A safety laser scanner stands at the corner of a robot's base, outside the chassis wall, so that it can see along one side and one end. Design what holds it there.

- Datum: x = 0 on the wall's outer face, outward; z = 0 at the scanner's base; y along the wall.
- The 5 mm steel wall exists only from y = -2 upward, and can be tapped M5.
- The scanner weighs 0.3 kg and stands upright, centred at x = 46.5, y = -10. Its two M4 threads, 8 deep, lie at x = 24.5 and 68.5.
- An outer skirt's inner face lies at x = 114.5 and, below y = 18, curves inward with a radius of 93. Its top is 8 mm below the scanner's base.
- The scanning plane must stay level.
- Indoors; fitted before the skirt, with the screws reached from outside.
- Quantity: 100 a year.

The scanner's centre lies past the end of the wall, so the support must hang over that end and still be screwed where there is wall. A simple angle does this: 3 mm S235, 70 wide, laser-cut, bent once with a 4 mm inside radius and powder coated.

The upright leg is 45 mm high. Its two 5.5 mm holes are at y = 11 and 27, both well on the wall. The shelf reaches out 84 mm, past the outer scanner screw at 68.5, and stays at least 11 mm short of the skirt's curve.

At 3 mm the shelf is stiff enough: 3 N at 46.5 mm bends it by less than 0.01 mm, so the scanning plane doesn't sag. Fitting alone doesn't make it level, though. The M5 screws have 0.5 mm of play and stand 16 mm apart, so the bracket can tilt along the wall by up to 1.8°, or 31 mm per metre of beam; a bend that is 1° out tips the plane across the wall by 17 mm per metre. The scanner must therefore be set level both ways before the skirt goes on: along the wall by turning the bracket before its screws are tightened, and across it by a shim under the scanner at one of its screws, about 1 mm thick for each degree, as the scanner then tips on the far corner of its base, some 60 mm from that screw. M4 x 10 screws from below enter the scanner by 7 of its 8 mm, or by 6 mm through a 1 mm shim.

The shelf's underside is 5 mm above the skirt's top edge.

The part in build123d (millimetres):

```python
"""Scanner bracket. x points away from the wall; z = 0 is the face that the scanner stands on."""

import math
from build123d import *

CLEARANCE = {3: 3.4, 4: 4.5, 5: 5.5, 6: 6.6, 8: 9, 10: 11}  # ISO 273 medium
TOP_Z = 300
PLATE = 5
WALL_Y = 191
STRAP_T, STRAP_R = 3, 4
SCANNER_X, SCANNER_Y, SCANNER_SCREWS = -333, 240, 44  # from the robot's middle: outboard of the wall and past its end, so that the scanner sees along one whole side and one end
SCANNER_H = 87
SCANNER_Z = TOP_Z - SCANNER_H
BRACKET_X, BRACKET_W, BRACKET_DROP, BRACKET_REACH = -323, 70, 45, 84
BRACKET_SCREW_X, BRACKET_SCREW_Z = (-312, -296), 181
X, Y, Z = Vector(1, 0, 0), Vector(0, 1, 0), Vector(0, 0, 1)
SIDES = (-1, 1)
DOWN = (Align.CENTER, Align.CENTER, Align.MAX)


def at(x=0, y=0, z=0, up=Z, along=None):
    """A place whose own z points along up."""
    return Location(Plane((x, y, z), x_dir=along or (Y if abs(up.X) > 0.9 else X), z_dir=up))


def hole(places, d, deep, lead=0):
    """Holes that run down from each place, with a chamfer at the mouth."""
    with Locations(*places):
        Cylinder(d / 2, deep, align=DOWN, mode=Mode.SUBTRACT)
        if lead:
            Cone(d / 2, d / 2 + lead, lead, align=DOWN, mode=Mode.SUBTRACT)


def folded(line, thickness, radius, plane=Plane.XZ):
    """The edge view of a strip that is bent along the middle line."""
    with BuildSketch(plane) as shape:
        with BuildLine():
            path = FilletPolyline(line, radius=radius + thickness / 2)
            offset(amount=thickness / 2, side=Side.BOTH)
        make_face()
        for end, way in ((path @ 0, -(path % 0)), (path @ 1, path % 1)):
            with Locations(Location(end, math.degrees(math.atan2(way.Y, way.X)))):
                Rectangle(thickness, 2 * thickness, align=(Align.MIN, Align.CENTER), mode=Mode.SUBTRACT)
    return shape.sketch


WALL_OUT = WALL_Y + PLATE / 2
BRACKET_LINE = [(STRAP_T / 2, -BRACKET_DROP), (STRAP_T / 2, -STRAP_T / 2), (BRACKET_REACH, -STRAP_T / 2)]

with BuildPart() as bracket:
    extrude(folded(BRACKET_LINE, STRAP_T, STRAP_R), BRACKET_W / 2, both=True)
    hole([at(0, x - BRACKET_X, BRACKET_SCREW_Z - SCANNER_Z, -X) for x in BRACKET_SCREW_X], CLEARANCE[5], STRAP_T)
    hole([at(SCANNER_Y - WALL_OUT + s * SCANNER_SCREWS / 2, SCANNER_X - BRACKET_X) for s in SIDES], CLEARANCE[4], STRAP_T)

result = bracket.part
```
